At the end of each stroke of an air slide, this piece on the moving plate meets a fixed shock absorber. Datum: the plate's inner face on the stopper's axis.

- The absorber's 3 mm plunger is struck first; then its steel nose, 9 mm across flats, which lies 6.5 mm from the datum at full stroke.
- The plate has an M8 × 0.75 thread, 8.5 mm long, then a recess 17 mm across to its outer face, 13 mm from the datum. Nothing may stand out there.
- A lock nut, 3 mm high, sits in the recess.
- It must move up to 1 mm toward the absorber for fine setting, turned and locked from the outer side.
- Peak force about 0.5 kN, five million times at each end.
- 2,400 a year.

Five million blows from a 3 mm plunger would dent soft steel, so the stopper is C45 with a hardened, ground striking face, zinc plated against rust.

It is a turned piece. The head is 6.5 mm high, which makes it seat on the plate at full stroke; the thread then carries none of the blow. At 16 mm across, it covers the absorber's nose with room for misalignment. A shallow groove runs round the head.

Overall length is 19.3 mm, so the thread ends 0.2 mm inside the outer face. Screwed 1 mm toward the absorber, it still reaches through the nut. A relief behind the thread lets the head seat fully.

A hexagon socket in the threaded end takes a 4 mm key through the nut's spanner, which holds the setting while the nut is locked. It is broached to 4.1 mm because the zinc closes it slightly.

The part in CadQuery (millimetres):

```python
"""Stopper. The striking face lies on z = 0, the thread above it."""

import math

import cadquery as cq

STROKE = 50
BREAK = 0.3  # chamfer on the head's edge at the plate
LEAD_IN = 0.5
BODY_L = 174
ABSORBER_PROUD = 10.5
PLATE_SPAN = 258
STOPPER_D, STOPPER_CHAMFER = 16, 0.7
STOPPER_HEAD = PLATE_SPAN / 2 - BODY_L / 2 - ABSORBER_PROUD - STROKE / 2  # at the full stroke it seats on the plate
HEAD_GROOVE_D, HEAD_GROOVE_W, HEAD_GROOVE_AT = 15, 1, 4
STOPPER_THREAD, STOPPER_L = 8, 19.3  # it ends just inside the plate
RELIEF_D, RELIEF_L = 6.9, 1.2  # behind the M8 thread
SOCKET_AF, SOCKET_DEPTH, SOCKET_DRILL_DEPTH = 4.1, 4, 5.5  # for a 4 mm ISO 2936 key: over the zinc it is the socket of ISO 4762


def half_section(*corners):
    """The sketch of a turned piece, from its corners as (diameter, z)."""
    return cq.Workplane("XZ").polyline([(d / 2, z) for d, z in corners]).close()


def hexagon(across_flats, z=0):
    return cq.Workplane("XY", origin=(0, 0, z)).polygon(6, across_flats / math.cos(math.radians(30)))


groove_to, relief_to = HEAD_GROOVE_AT + HEAD_GROOVE_W, STOPPER_HEAD + RELIEF_L
stopper = (
    half_section(
        (0, 0), (STOPPER_D - 2 * STOPPER_CHAMFER, 0), (STOPPER_D, STOPPER_CHAMFER),
        (STOPPER_D, HEAD_GROOVE_AT), (HEAD_GROOVE_D, HEAD_GROOVE_AT), (HEAD_GROOVE_D, groove_to), (STOPPER_D, groove_to),
        (STOPPER_D, STOPPER_HEAD - BREAK), (STOPPER_D - 2 * BREAK, STOPPER_HEAD),
        (RELIEF_D, STOPPER_HEAD), (RELIEF_D, relief_to), (STOPPER_THREAD, relief_to),
        (STOPPER_THREAD, STOPPER_L - LEAD_IN), (STOPPER_THREAD - 2 * LEAD_IN, STOPPER_L), (0, STOPPER_L),
    )
    .revolve(360, (0, 0, 0), (0, 1, 0))
    .faces(">Z").workplane()
    .hole(SOCKET_AF, SOCKET_DRILL_DEPTH)
    .cut(hexagon(SOCKET_AF, STOPPER_L).extrude(-SOCKET_DEPTH))
)

result = stopper
```
